Gear backlash on our welding positioner is set by pushing each tilt bearing up a 45° slope. The push comes from two M12 x 60 jack screws, and this part is what they push from. There is one per bearing, 300 a year.

The stop stands on a pad 90 mm wide, which runs 57 mm past the bearing foot's lower end. That end is 78 mm wide with 10 mm corner radii, and flat up to 27 mm above the pad. The tilted table passes 109 mm from it, so the screws must not stand far out.

On the near bearing, the gear teeth push straight down the slope with 20 x 943/1,010 = 19 kN, and half the moving weight adds 8 x 0.71 = 5.7 kN. Assume the bearing's own bolts hold none of these 24 kN. Expect spatter and dust.

This is a block with two threads, so I saw it from 32 x 25 mm flat bar, 90 mm long, and weld it across the pad. S235 welds well and is strong enough.

The M12 threads go through the 25 mm, about two diameters. In the 57 mm available that leaves 32 mm between stop and bearing for the screws' travel.

Both screws must meet the flat of the bearing's foot. At 44 mm apart their outer edges lie 28 mm from the middle, just inside the 29 mm where the corner radii begin. At 16 mm above the pad they press well within the flat height.

The screws try to tip the block: 24 kN x 16 mm = 384 N m at its root. Over 90 x 25² / 6 = 9,375 mm³ that is 41 MPa. Two screws rather than one also let the fitter keep the bearing square.

The part in OpenSCAD (millimetres):

```openscad
// Pad stop.

$fn = 96;

PAD_W = 90;
STOP_T = 25;
STOP_H = 32;
JACK_PITCH = 44;
JACK_H = 16;
JACK_D = 12;
eps = 0.01;

difference() {
    translate([-STOP_T, -PAD_W / 2, 0])
        cube([STOP_T, PAD_W, STOP_H]);

    for (s = [-1, 1])
        translate([-STOP_T - eps, s * JACK_PITCH / 2, JACK_H])
            rotate([0, 90, 0])
                cylinder(d = JACK_D, h = STOP_T + 2 * eps);
}
```
